Viking head for a classroom balloon-battle robot; 200 a year, indoors. Millimetres from the centre of the deck that it stands on; x left, y rearward, z up.
- Deck: 140 disc; M3 screws at (±36.5, -52.5) and (±43, 47.5).
- Inside: a USB socket's corner lies 57.6 from the centre line at z 22.5; leads reach z 54 at y -37. A USB plug enters from behind at x 11.4, z 17.1.
- Ahead, a ranger looks out (two 16 mm cans, x ±13, z 25).
- A removable card face, 0.3 thick, has two rearward wings 79.4 apart over their outsides, ending at y -31.
- Two horns with tenons 12 x 7 x 13.
- Two skewers, 3.5 to 4.1 thick and 300 long: points at x ±44, y -313, z 57; 0.9 N sideways at the point.
- Balloon behind: neck 3.4, knot 9.
- Lifted by hand: 7 N.

One PLA print combines dome, sockets and ornaments without tooling. It stands on its rim, with supports from the bed only, so none grows inside a socket.

The dome's outer radius is 64.5 mm and its wall 2 mm. At z 22.5 that leaves 2.1 mm round the USB corner. Rear screws sit in niches in the wall.

The skewer sockets start at x ±56.5, z 37.5, rise 4° and toe in 2.5°, which puts the points where they are wanted. They are 18 mm deep and drilled to 4.3 mm in a jig. A seat of 6.2 x 2.5 mm at the mouth takes a 3 x 1.5 mm O-ring, which grips sticks of uneven thickness.

The window is 79 mm wide, with 1.4 mm slits at its sides; the card's wings are 0.2 mm wider a side and spring against them. The horn pockets have 0.25 mm of play a side for glue.

Behind, the knot enters an 11 mm hole. The neck is squeezed down a 2.4 mm slot into a 3.4 mm seat.

CAD program (CadQuery, mm):

```python
"""Helmet."""

import math
import cadquery as cq

SIDES = (1, -1)  # left, right
M3_CLEAR = 3.4
REAR_POSTS = [(s * 43, 47.5) for s in SIDES]  # standoffs under the deck
DOME_R, DOME_Z, WALL = 64.5, 4, 2
HELMET_RIM_D, HELMET_RIM_H, RIM_GAP_X = 140, 4.5, 32
BAND_R, BAND_FRONT, RIB_R = 66.5, -30, 68.5
RIBS, RIB_FOOT, BAND_FOOT = [(-11.5, -4), (-1.5, 5.5), (8, 13)], 28, 45
WINDOW_X, BROW_MID, BROW_SIDE, SLIT_W = 39.5, 34.5, 37.5, 1.4
PILLAR_R, PILLAR_LAND, PILLAR_TURN, PILLAR_LEAN = 66.8, 1.5, -39, -5
BOSS_D, BOSS_R, BOSS_RISE, BOSS_TURN = 39, 69.5, 21, -1
CURL_D, CURL_RISE, CURL_TURN = 19, 17, -22
HELMET_FEET = [(s * 36.5, -52.5) for s in SIDES]
HELMET_SCREWS = HELMET_FEET + REAR_POSTS  # the rear pair goes on through the deck into the standoffs
NICHE_D = 7.5
KEYHOLE_X, KEYHOLE_D, KEYHOLE_Z, NECK_SLOT, NECK_Z = -5, 11, 21, 2.4, 9.5
USB_PORT = (16, 15)  # passes the moulded body of a USB-B plug
SOCKET_AT, SOCKET_TOE, SOCKET_RISE = (56.5, -32.5, 37.5), 2.5, 4
SOCKET_D, SOCKET_DEPTH = 4.3, 18
GRIP_SEAT_D = 6.2
GRIP_SEAT_DEPTH = 2.5
SOCKET_PROFILE = [(0, -28), (4.5, -25.5), (6, -20), (5.4, -14), (6, -7), (5.8, -2), (4.4, 0)]
CLAW_ANGLES = (35, 150, 270)
HORN_ROOT, HORN_YAW, HORN_LEAN, HORN_RISE = (42.5, 28.5, 40), 15, 3, 42
TENON_W = 12
TENON_T = 7
TENON_L = 13
TENON_PLAY = 0.25
HORN_BOSS_AT, HORN_BOSS_D, HORN_BOSS_IN = (25, 31), 19, 48.5
FACE_Y = -66
FACE_R = 44
NECK_D = 3.4
PCB_T = 1.6
UNO_L = 68.6
UNO_W = 53.4
UNO_POST = 10
USB_AT, USB_Z = (1.7, 38.1), PCB_T + 5.5  # the USB-B socket of an Uno R3

O, X, Y, Z = (0, 0, 0), (1, 0, 0), (0, 1, 0), (0, 0, 1)


def on_uno(u, v):
    """A point of the Arduino Uno R3 drawing, from the middle of the board, whose USB end faces the rear."""
    return v - UNO_W / 2, UNO_L / 2 - u


def skewer_place(side):
    """At the mouth of a socket, z toward the skewer's point."""
    x, y, z = SOCKET_AT
    return cq.Location((side * x, y, z), Z, -side * SOCKET_TOE) * cq.Location(O, X, 90 - SOCKET_RISE)


def horn_place(side):
    """At the root of a horn, x along it, z across its flat inner face."""
    x, y, z = HORN_ROOT
    return (
        cq.Location((side * x, y, z), Z, -side * HORN_YAW)
        * cq.Location(O, Y, side * HORN_LEAN)
        * cq.Location(O, X, HORN_RISE)
        * cq.Location(cq.Plane.named("YZ"))
    )


def on_dome(turn, rise):
    """At the dome's centre, z pointing out through its left side."""
    return cq.Location((0, 0, DOME_Z), Z, turn) * cq.Location(O, Y, 90 - rise)


def dome(radius):
    diagonal = radius * math.sqrt(0.5)
    return (
        cq.Workplane("YZ")
        .moveTo(0, 0)
        .lineTo(radius, 0)
        .lineTo(radius, DOME_Z)
        .threePointArc((diagonal, DOME_Z + diagonal), (0, DOME_Z + radius))
        .close()
        .revolve(360, (0, 0), (0, 1))
    )


def arch(radius, front, back, foot):
    """A band that arches over the dome from side to side, from foot degrees above its equator."""

    def at(r, y):
        return math.sqrt(r ** 2 - y ** 2), y

    inside, middle = DOME_R - WALL / 2, (front + back) / 2
    plane = cq.Workplane("XY", origin=(0, 0, DOME_Z))
    section = (
        plane.moveTo(*at(inside, front))
        .lineTo(*at(radius, front))
        .threePointArc(at(radius, middle), at(radius, back))
        .lineTo(*at(inside, back))
        .threePointArc(at(inside, middle), at(inside, front))
        .close()
        .val()
    )
    section = section.fillet2D(0.6, [v for v in section.Vertices() if math.hypot(v.X, v.Y) > DOME_R])
    return (
        cq.Workplane("XY", origin=(0, 0, DOME_Z))
        .newObject([section])
        .toPending()
        .revolve(180 - 2 * foot, (0, 0), (0, -1))
        .rotate((0, 0, DOME_Z), (0, -1, DOME_Z), foot)
    )


def pillar():
    """The raised left side of the window's frame; its rear edge stands square on the dome."""
    far = HELMET_RIM_D
    front = cq.Workplane(cq.Plane(on_dome(PILLAR_TURN - 90, -PILLAR_LEAN))).box(2 * far, 2 * far, far, centered=(True, True, False))
    land = (  # a flat land along the window's edge
        cq.Workplane("YZ", origin=(WINDOW_X - 0.5, 0, DOME_Z))
        .circle(math.sqrt(PILLAR_R ** 2 - (WINDOW_X + PILLAR_LAND) ** 2))
        .extrude(far)
    )
    return dome(PILLAR_R).intersect(front).intersect(land).val()


def helmet_side():
    """The left boss with its flutes and curl, and the clawed socket that grows out of it."""
    crown = BOSS_D / 2 - 3
    edge = math.sqrt(BOSS_R ** 2 - crown ** 2)
    boss = (
        cq.Workplane("XZ")
        .moveTo(0, BOSS_R)
        .threePointArc((crown / 2, math.sqrt(BOSS_R ** 2 - (crown / 2) ** 2)), (crown, edge))
        .tangentArcPoint((BOSS_D / 2, edge - 3), relative=False)
        .lineTo(BOSS_D / 2 + 3.5, 56)  # its skirt slopes into the dome
        .lineTo(0, 56)
        .close()
        .revolve(360, (0, 0), (0, 1))
    )
    flute = cq.Workplane("YZ", origin=(0, 0, BOSS_R + 0.6)).cylinder(13, 1.6).rotate(O, Y, 8.5)
    for a in (-35, 0, 35, 70):
        boss = boss.cut(flute.rotate(O, Z, a))

    curl = (
        cq.Workplane("XY", origin=(0, 0, 58))
        .circle(CURL_D / 2)
        .extrude(BAND_R + 2 - 58)
        .faces(">Z")
        .edges()
        .fillet(1)
        .cut(cq.Workplane(obj=cq.Solid.makeTorus(CURL_D / 2 - 4, 2, cq.Vector(0, 0, BAND_R + 2.5))))
    )

    socket = (
        cq.Workplane("XZ")
        .moveTo(*SOCKET_PROFILE[0])
        .spline(SOCKET_PROFILE[1:], includeCurrent=True)
        .lineTo(0, 0)
        .close()
        .revolve(360, (0, 0), (0, 1))
    )
    claw = cq.Workplane(obj=cq.Solid.makeCone(3.2, 1.4, 17)).rotate(O, Y, 10).translate((3.4, 0, -10))
    for a in CLAW_ANGLES:
        socket = socket.union(claw.rotate(O, Z, a))
    socket = socket.union(cq.Workplane("XY", origin=(1, 4.4, -19)).sphere(3.2))
    # a fin stays the socket against the dome
    fin = cq.Workplane("XZ", origin=(0, 4, 0)).polyline([(-2, -2), (-15, -1), (-15, -22), (-2, -22)]).close().extrude(5)
    # and a web under it runs into the curl
    web = cq.Workplane("XZ").polyline([(-0.5, -2), (-15, -1), (-15, -22), (2.5, -22), (2.5, -10)]).close().extrude(10.5)
    socket = socket.union(fin).union(web)
    return [
        boss.val().moved(on_dome(BOSS_TURN, BOSS_RISE)),
        curl.val().moved(on_dome(CURL_TURN, CURL_RISE)),
        socket.val().moved(skewer_place(1)),
    ]


def mortise(grow, start, end):
    """A block round the left horn's tenon."""
    middle = horn_place(1) * cq.Location(((start + end) / 2, 0, TENON_T / 2))
    return cq.Workplane(cq.Plane(middle)).box(end - start, TENON_W + 2 * grow, TENON_T + 2 * grow).val()


def edges_on(part, radius):
    """The edges that lie on the dome of this radius."""
    return [e for e in part.edges().vals() if abs((e.positionAt(0.5) - cq.Vector(0, 0, DOME_Z)).Length - radius) < 0.01]


def both_sides(shape):
    return [shape, shape.mirror("YZ")]


def make_helmet():
    far = HELMET_RIM_D
    bands = [arch(RIB_R, front, back, RIB_FOOT) for front, back in RIBS] + [arch(BAND_R, BAND_FRONT, RIBS[0][0] + 2, BAND_FOOT)]
    ornaments = [shape for left in [pillar(), *helmet_side()] for shape in both_sides(left)]

    # the room inside, less the bosses for the horns and the rear screws
    inner = dome(DOME_R - WALL)
    horn_boss = cq.Solid.makeCone(HORN_BOSS_D / 2, HORN_BOSS_D / 2 + 4, 16, cq.Vector(0, 0, HORN_BOSS_IN))
    for shape in both_sides(horn_boss.moved(on_dome(*HORN_BOSS_AT))):
        inner = inner.cut(shape)
    inner = inner.cut(cq.Workplane("XY").pushPoints(REAR_POSTS).circle(NICHE_D / 2 + 1.6).extrude(far))

    front = (0, BAND_FRONT - 0.5, 0)
    slits = (  # slits take the wings of the face sheet
        cq.Workplane("XZ", origin=front)
        .pushPoints([(s * (WINDOW_X - SLIT_W / 2), far / 2) for s in SIDES])
        .rect(SLIT_W, far)
        .extrude(far)
    )
    blunt = (  # blunts the brow's inner edge along the slits
        cq.Workplane("YZ", origin=(0, 0, DOME_Z))
        .cylinder(2 * WINDOW_X, math.sqrt((DOME_R - WALL) ** 2 - (WINDOW_X - SLIT_W - 0.9) ** 2))
        .intersect(cq.Workplane("XZ", origin=front).box(far, far, far, centered=(True, False, False)))
    )
    window = (
        cq.Workplane("XZ", origin=front)
        .polyline([(-WINDOW_X, BROW_SIDE), (-WINDOW_X, 0), (WINDOW_X, 0), (WINDOW_X, BROW_SIDE), (0, BROW_MID)])
        .close()
        .extrude(far)
        .union(slits)
        .union(blunt)
    )

    opening = (
        cq.Workplane("XY")
        .circle(DOME_R - WALL)
        .extrude(HELMET_RIM_H)
        .cut(cq.Workplane("XY").pushPoints(HELMET_FEET).circle(6.5).extrude(HELMET_RIM_H))  # feet for the front screws
        .union(cq.Workplane("XY").center(0, FACE_Y + FACE_R).circle(FACE_R + 0.5).extrude(HELMET_RIM_H))
        .union(cq.Workplane("XY").center(0, -far / 2).rect(2 * RIM_GAP_X, far).extrude(HELMET_RIM_H))
    )
    rim = (
        cq.Workplane("XY")
        .circle(HELMET_RIM_D / 2)
        .extrude(HELMET_RIM_H)
        .faces(">Z")
        .edges()
        .fillet(1.5)
        .cut(opening)
    )

    helmet = dome(DOME_R)
    for feature in bands + ornaments:
        helmet = helmet.union(feature)
    helmet = helmet.cut(inner).cut(window)

    brow = []
    for e in edges_on(helmet, DOME_R):
        p = e.positionAt(0.5)
        if BROW_MID < p.z < BROW_SIDE and abs(p.x) < WINDOW_X - 2:
            brow.append(e)
    helmet = helmet.newObject(brow).chamfer(0.5)  # the brow
    helmet = helmet.union(rim)

    for shape in both_sides(mortise(TENON_PLAY, -TENON_L - 0.5, 14)):
        helmet = helmet.cut(shape)
    lead_in = []
    for e in edges_on(helmet, DOME_R):
        p = e.positionAt(0.5)
        if (cq.Vector(abs(p.x), p.y, p.z) - cq.Vector(*HORN_ROOT)).Length < 11:
            lead_in.append(e)
    helmet = helmet.newObject(lead_in).chamfer(0.6)  # lead-in for the tenons

    for s in SIDES:
        mouth = cq.Plane(skewer_place(s))
        helmet = helmet.cut(cq.Workplane(mouth).workplane(offset=-SOCKET_DEPTH).circle(SOCKET_D / 2).extrude(SOCKET_DEPTH + 1))
        helmet = helmet.cut(cq.Workplane(mouth).workplane(offset=-GRIP_SEAT_DEPTH).circle(GRIP_SEAT_D / 2).extrude(GRIP_SEAT_DEPTH + 10))
    helmet = helmet.cut(cq.Workplane("XY").pushPoints(HELMET_SCREWS).circle(M3_CLEAR / 2).extrude(HELMET_RIM_H))
    helmet = helmet.cut(cq.Workplane("XY", origin=(0, 0, HELMET_RIM_H)).pushPoints(REAR_POSTS).circle(NICHE_D / 2).extrude(30))

    # keyhole: the balloon's knot goes in above, and its neck is squeezed down the slot into the seat
    rear = (0, far / 2, 0)
    keyhole = (
        cq.Workplane("XZ", origin=rear)
        .center(KEYHOLE_X, KEYHOLE_Z)
        .circle(KEYHOLE_D / 2)
        .extrude(18)
        .union(cq.Workplane("XZ", origin=rear).center(KEYHOLE_X, NECK_Z).circle(NECK_D / 2).extrude(18))
        .union(cq.Workplane("XZ", origin=rear).center(KEYHOLE_X, (KEYHOLE_Z + NECK_Z) / 2).rect(NECK_SLOT, KEYHOLE_Z - NECK_Z).extrude(18))
    )
    usb_port = (  # programs are loaded with the helmet on
        cq.Workplane("XZ", origin=rear)
        .center(on_uno(*USB_AT)[0], UNO_POST + USB_Z)
        .rect(*USB_PORT)
        .extrude(18)
        .edges("|Y")
        .fillet(2)
    )
    return helmet.cut(keyhole).cut(usb_port)


result = make_helmet()
```
